The backbone of a palm-sized walking robot ties two rails and two cross rods to the lid of its electronics box. From the centre of the lid's top, the rails run lengthwise at y = ±16, z = 15.5. Their waists are 2.4 mm high and 4 mm wide, narrowing to 3 mm over the last 0.8 mm below, and the rails thicken beyond x = ±5.8. At x = 0 each waist has an upright 1.5 mm hole for the screw of its cap. The 1 mm cross rods lie across at x = ±61.5, z = 35, with the legs' ears starting 3.2 mm from the middle plane. The lid has 1.8 mm holes at x = ±7, y = ±15. Muscles beside the middle plane leave a lane 10 mm wide. A fall puts 2 N up on each of the four legs, 16 mm off the middle plane, and a knock pushes a rail lengthwise with 5.6 N. Rods and rails must stay aligned to each other and be removable. The yearly need is five.

Alignment between rails and rods is the main demand, so flange, posts, keel and struts are one resin print without joints. It stands on its flange, which keeps supports off the seats.

The struts rise at 36° along the middle plane, 5 mm wide in the 10 mm lane. With both legs of one end loaded, 4 N acts 52 mm from the flange's edge, where the keel has the strut's section: 208 / 13.3 = 16 MPa. A single leg also twists its strut, so the 5 × 4 mm section is solid.

Each post ends in a vee whose floor stays 0.1 mm clear, so the rail bears on both flanks and cannot yaw. Each hub is an open half-seat, 5.4 mm wide, which leaves 0.5 mm to the ears. The rod can be laid in with its legs already on it, and pilots on either side take the screws of a cap. The flange is 19 × 36 × 2 mm, with two windows.

CAD program (CadQuery, mm):

```python
"""Strut frame. Saddle, keel and both struts are one print, so that no joint lies between the rails' vees and the hubs.
The struts are solid, since a corner that stands alone twists its strut.
The part's Z counts from the lid's top; CROSS_Z, RAIL_Z, BOX_Z and LID_Z count from the ground."""

import math
import cadquery as cq

CROSS_X, CROSS_Z = 61.5, 110        # the cross rods, on which the legs swing
TRACK = 16                          # rails and legs, from the middle plane
HIP_DROP = 19.5                     # cross rod down to the rail
RAIL_Z = CROSS_Z - HIP_DROP
PIN_D = 1                           # cross rods
SEAT_BORE = 1.05
SNUG = 0.1                          # round a part that is only located
TAKE_UP = 0.2                       # what a clamp has left to close
LEAD_IN = 0.3
SEAT_SHIFT = (SEAT_BORE - PIN_D) / 2        # a clamped rod lies on the floor of its seat
SCREW_PILOT = 1.2
M16_CLEAR = 1.8
BLOCK_T = 4
SADDLE_L, SADDLE_W, SADDLE_T, SADDLE_R = 19, 36, 2, 1.5
SADDLE_SCREW_X, SADDLE_SCREW_Y = 7, 15
SADDLE_WINDOW, SADDLE_WINDOW_Y = (14, 8), 8.5
POST_L, POST_HEAD_L, CHEEK_T, NECK_W = 9, 10.4, 0.8, 4.4
WAIST_W, VEE_W, VEE_H = 2.4, 0.5, 0.8       # a rail block's waist, and the flanks by which post and cap grip it
WINDOW_L, WINDOW_Z = 4, (5, 9.5)
SADDLE_CAP_W = BLOCK_T + 2 * CHEEK_T
STRUT_ANGLE, STRUT_W, STRUT_T = 36, 5, 4
HUB_R, HUB_W, HUB_SCREW, HUB_ANGLE = 3.4, 5.4, 1.8, 30
HUB_TAIL = 4.6
HUB_GAP = 0.3                       # what the hub's cap has left to close
BOX_H = 20
BOX_Z = 55
LID_Z = BOX_Z + BOX_H
PAIR = (-1, 1)


def waist_vee():
    """The notch for a rail's waist, about the rail's axis. Its floor stays clear: the screw draws the waist onto both flanks, which leave it no yaw."""
    slope, floor = VEE_W / VEE_H, WAIST_W / 2 + SNUG
    wide = BLOCK_T / 2 + (WAIST_W / 2 - VEE_H) * slope
    narrow = BLOCK_T / 2 - VEE_W - SNUG * slope
    return [(wide, 0), (narrow, -floor), (-narrow, -floor), (-wide, 0)]


def saddle():
    """The foot of the strut frame: a flange, and two posts, each with a head in which a rail block lies."""
    axis = RAIL_Z - LID_Z
    top, chin, neck = axis - TAKE_UP, axis - NECK_W / 2, axis - NECK_W / 2 - 2 * CHEEK_T
    windows = (
        cq.Workplane("XY")
        .rarray(1, 2 * SADDLE_WINDOW_Y, 1, 2)
        .rect(*SADDLE_WINDOW)
        .extrude(SADDLE_T)
        .edges("|Z")
        .fillet(SADDLE_R)
    )
    foot = (
        cq.Workplane("XY")
        .rect(SADDLE_L, SADDLE_W)
        .extrude(SADDLE_T)
        .edges("|Z")
        .fillet(SADDLE_R)
        .faces(">Z")
        .workplane()
        .rarray(2 * SADDLE_SCREW_X, 2 * SADDLE_SCREW_Y, 2, 2)
        .hole(M16_CLEAR)
        .cut(windows)
    )
    # A post widens into its head, which is as wide as the cap
    foot = foot.union(
        cq.Workplane("XY", origin=(0, 0, SADDLE_T))
        .rarray(1, 2 * TRACK, 1, 2)
        .rect(POST_L, BLOCK_T)
        .extrude(neck - SADDLE_T)
    )
    for s in PAIR:
        head = (
            cq.Workplane("XY", origin=(0, s * TRACK, neck))
            .rect(POST_L, BLOCK_T)
            .workplane(offset=chin - neck)
            .rect(POST_HEAD_L, SADDLE_CAP_W)
            .workplane(offset=top - chin)
            .rect(POST_HEAD_L, SADDLE_CAP_W)
            .loft(ruled=True)
        )
        foot = foot.union(head)
    # The vees
    for s in PAIR:
        vee = (
            cq.Workplane("YZ", origin=(0, s * TRACK, axis))
            .polyline(waist_vee())
            .close()
            .extrude(POST_HEAD_L / 2, both=True)
        )
        foot = foot.cut(vee)
    post_window = (
        cq.Workplane("XZ", origin=(0, 0, sum(WINDOW_Z) / 2))
        .rect(WINDOW_L, WINDOW_Z[1] - WINDOW_Z[0])
        .extrude(SADDLE_W, both=True)
        .edges("|Y")
        .fillet(0.6)
    )
    pilots = (
        cq.Workplane("XY", origin=(0, 0, axis))
        .rarray(1, 2 * TRACK, 1, 2)
        .circle(SCREW_PILOT / 2)
        .extrude(WINDOW_Z[0] - axis)
    )
    return foot.cut(post_window).cut(pilots)


HUB = (CROSS_X, 0, CROSS_Z - LID_Z)


def hub_parting():
    """What is cut from either half of a hub: the gap, the room of the other half, and the rod's seat with its lead-in."""
    low, half = -HUB_GAP / 2, (SEAT_BORE + LEAD_IN) / 2
    return (
        cq.Sketch()
        .push([(0, low + HUB_R)])
        .rect(2 * (HUB_TAIL + SNUG), 2 * HUB_R)
        .reset()
        .polygon([
            (-half, low),
            (-half + LEAD_IN, low - LEAD_IN),
            (half - LEAD_IN, low - LEAD_IN),
            (half, low),
            (-half, low),
        ])
        .reset()
        .push([(0, SEAT_SHIFT)])
        .circle(SEAT_BORE / 2)
        .reset()
        .clean()
    )


rise = HUB[2] - SADDLE_T
frame = (
    cq.Workplane("YZ", origin=HUB)
    .transformed(rotate=(-STRUT_ANGLE, 0, 0))
    .placeSketch(cq.Sketch().rect(STRUT_W, STRUT_T).vertices().fillet(0.5).reset())
    .extrude(-rise / math.sin(math.radians(STRUT_ANGLE)) - STRUT_T)
)
below = cq.Workplane("XY", origin=(0, 0, SADDLE_T - 2 * STRUT_T)).box(
    2 * CROSS_X, 2 * STRUT_W, 2 * STRUT_T, centered=(True, True, False)
)
frame = frame.cut(below)
# Keel
keel = cq.Workplane("XY", origin=(0, 0, SADDLE_T)).box(
    CROSS_X - (rise - STRUT_T / 2) / math.tan(math.radians(STRUT_ANGLE)),
    STRUT_W,
    STRUT_T,
    centered=(False, True, False),
)
# Hub: an open seat, in which the cross rod is laid with its two legs
hub = cq.Workplane("XZ", origin=HUB).circle(HUB_R).extrude(HUB_W / 2, both=True)
parting = (
    cq.Workplane("XZ", origin=HUB)
    .transformed(rotate=(0, 0, HUB_ANGLE))
    .placeSketch(hub_parting())
    .extrude(HUB_W / 2, both=True)
)
hub_pilots = (
    cq.Workplane("XY", origin=HUB)
    .transformed(rotate=(0, -HUB_ANGLE, 0))
    .rarray(2 * HUB_SCREW, 1, 2, 1)
    .circle(SCREW_PILOT / 2)
    .extrude(-HUB_R)
)
frame = frame.union(keel).union(hub).cut(parting).cut(hub_pilots)
frame = frame.mirror("YZ", union=True).union(saddle())

result = frame
```
